The cylinder of a clamping block is open at the bottom; this piece closes it against 9 bar. Datum: centre of the block's ground underside, which must stand on the table alone.

The body offers a recess 138 mm across to Z 5, then a 120 mm mouth, and 13 unevenly spaced M5 threads on a 127.5 mm circle. The piston comes down with up to 9.6 kN. Its hub, 62 mm across at the bottom and widening at 45 degrees to 70.8 mm at the disc, must stop at Z 4.2, when its disc is at Z 8.6.

Air from the table enters at X 46.8: at Y 0 for the cylinder, at Y 44 for a drilling in the body. A second drilling ends at Y -44. Grease and purge drillings end at X -51.7, Y ±38 and at X -58.6, Y 26. Five spare ports are wanted near X ±63. Until they are used, an M4 x 4 set screw shuts each of the two air ports and an M5 x 4 each of the other eight. Coolant reaches the joint. We build 500 a year and repairers must get the cover out again.

Pressure on the 120 mm mouth is 0.9 x 11,310 = 10.2 kN, or 0.78 kN on each of 13 screws. C45 is strong enough for that; it is turned, drilled and nickel-plated against coolant.

The underside lies at Z 0.15, so the body alone touches the table. A recess, 66 mm across at the bottom and widening at 45 degrees to 74 mm at the top, takes the piston's hub and stops it at Z 4.2, above a floor 4.05 mm thick. Around it the cover rises to Z 8.2, which fills dead volume and still clears the disc by 0.4 mm.

The spigot is 119.8 mm across and carries an O-ring. The flange has ten seats, 7.5 mm across and 0.8 mm deep, for 1 mm flat gaskets round the ports and drillings. The uneven screw pattern lets the cover go on only one way. Two M4 threads serve to pull it, and arrows mark the opening and closing ports. The two air ports are tapped M4 too, the other eight M5; the program draws all these threads as plain holes of 4 and 5 mm.

The part in CadQuery (millimetres):

```python
"""Cover."""

from math import cos, radians, sin
import cadquery as cq

ARROW_L = 8.2
ARROW_GAP = 0.7
ARROW_SHAFT = (6.2, 2)
ARROW_HEAD = 4
ARROW_LINE, ARROW_DEPTH = 0.3, 0.1
MOUTH_D = 120
BREAK = 0.3
RECESS_D, FLANGE_Z, COVER_TOP = 138, 5, 8.2
COVER_PLAY = 0.2  # recess and mouth stay as quenched, and both pieces are plated
COVER_Z = 0.15  # set back, so that the block stands on its ground underside alone
SUMP_D, SUMP_Z = 66, 4.2  # takes the piston's hub
GLAND_DEPTH = 1.2
GLAND_W = 2
COVER_GLAND_Z = 5.3
COVER_PCD = 127.5
COVER_ANGLES = (20.5, 32.5, 65, 90, 115, 134, 180, -159.5, -134, -108, -72, -32.5, -20.5)
PULL_ANGLES = (54, -126)
GASKET_SEAT_D = 7.5
GASKET_SEAT = 0.8
PORT_Y = 44
RISER_X = 46.8
GALLERY_Y = 38
GREASE_X = -51.7
DRAIN_Y = 26
PURGE_X = -58.6
SPARE_PORTS = ((63, 12), (64, 0), (63, -12), (-63, 12), (-63, -12))
FED_PORTS = ((GREASE_X, GALLERY_Y), (GREASE_X, -GALLERY_Y), (PURGE_X, DRAIN_Y))
AIR_PORTS = ((RISER_X, 0), (RISER_X, PORT_Y))
RISERS = ((RISER_X, -PORT_Y), (RISER_X, PORT_Y))
COVER_MARKS = [(y - 12.5, x) for x, y in AIR_PORTS]
GASKETS = SPARE_PORTS + FED_PORTS + RISERS
COVER_HOLE, COVER_SINK, COVER_SINK_RIM = 5.5, 9.5, 0.6


def on_circle(angles):
    return [(COVER_PCD / 2 * cos(radians(a)), COVER_PCD / 2 * sin(radians(a))) for a in angles]


SIDES = (-1, 1)
COVER_SCREWS, PULL_HOLES = on_circle(COVER_ANGLES), on_circle(PULL_ANGLES)


def from_below(points):
    """Points as seen on the YX plane, which faces down."""
    return [(y, x) for x, y in points]


def arrows(opening, closing):
    """Outlines of four arrows: two apart about the first point, two together about the second."""
    shaft_l, shaft_w = ARROW_SHAFT
    half = [(0, shaft_w / 2), (shaft_l, shaft_w / 2), (shaft_l, ARROW_HEAD / 2)]
    shape = [*half, (ARROW_L, 0), *[(u, -v) for u, v in reversed(half)]]
    return [[(x + way * (ARROW_GAP + (u if apart else ARROW_L - u)), y + v) for u, v in shape]
            for (x, y), apart in ((opening, True), (closing, False)) for way in SIDES]


def track(points, width, depth):
    """What a round cutter sweeps along a closed line of points."""
    line = cq.Wire.makePolygon([cq.Vector(x, y, 0) for x, y in points], close=True)
    edges = line.offset2D(width / 2) + line.offset2D(-width / 2)
    return cq.Workplane("XY").newObject(edges).toPending().extrude(depth)


flange, spigot, gland = (RECESS_D - COVER_PLAY) / 2, (MOUTH_D - COVER_PLAY) / 2, MOUTH_D / 2 - GLAND_DEPTH
top = cq.Workplane("XY", origin=(0, 0, COVER_TOP))
flange_top = cq.Workplane("XY", origin=(0, 0, FLANGE_Z))
underside = cq.Workplane("YX", origin=(0, 0, COVER_Z))
sink_rim = cq.Workplane("YX", origin=(0, 0, COVER_Z + COVER_SINK_RIM))

cover = (
    cq.Workplane("XZ")
    .polyline([
        (0, COVER_Z), (flange, COVER_Z), (flange, FLANGE_Z - BREAK), (flange - BREAK, FLANGE_Z), (spigot, FLANGE_Z), (spigot, COVER_GLAND_Z), (gland, COVER_GLAND_Z),
        (gland, COVER_GLAND_Z + GLAND_W), (spigot, COVER_GLAND_Z + GLAND_W), (spigot, COVER_TOP - BREAK), (spigot - BREAK, COVER_TOP),
        (SUMP_D / 2 + COVER_TOP - SUMP_Z, COVER_TOP), (SUMP_D / 2, SUMP_Z), (0, SUMP_Z)])
    .close()
    .revolve(360, (0, 0), (0, 1))
    .copyWorkplane(underside).pushPoints(from_below(COVER_SCREWS)).hole(COVER_SINK, COVER_SINK_RIM)
    .copyWorkplane(sink_rim).pushPoints(from_below(COVER_SCREWS)).cskHole(COVER_HOLE, COVER_SINK, 90)
    .copyWorkplane(top).pushPoints(SPARE_PORTS + FED_PORTS).hole(5)
    .copyWorkplane(top).pushPoints([*AIR_PORTS, *PULL_HOLES]).hole(4)
    .copyWorkplane(flange_top).pushPoints(GASKETS).hole(GASKET_SEAT_D, GASKET_SEAT)
)
for arrow in arrows(*COVER_MARKS):
    cover = cover.cut(track([(x, y) for y, x in arrow], ARROW_LINE, COVER_Z + ARROW_DEPTH))

result = cover
```
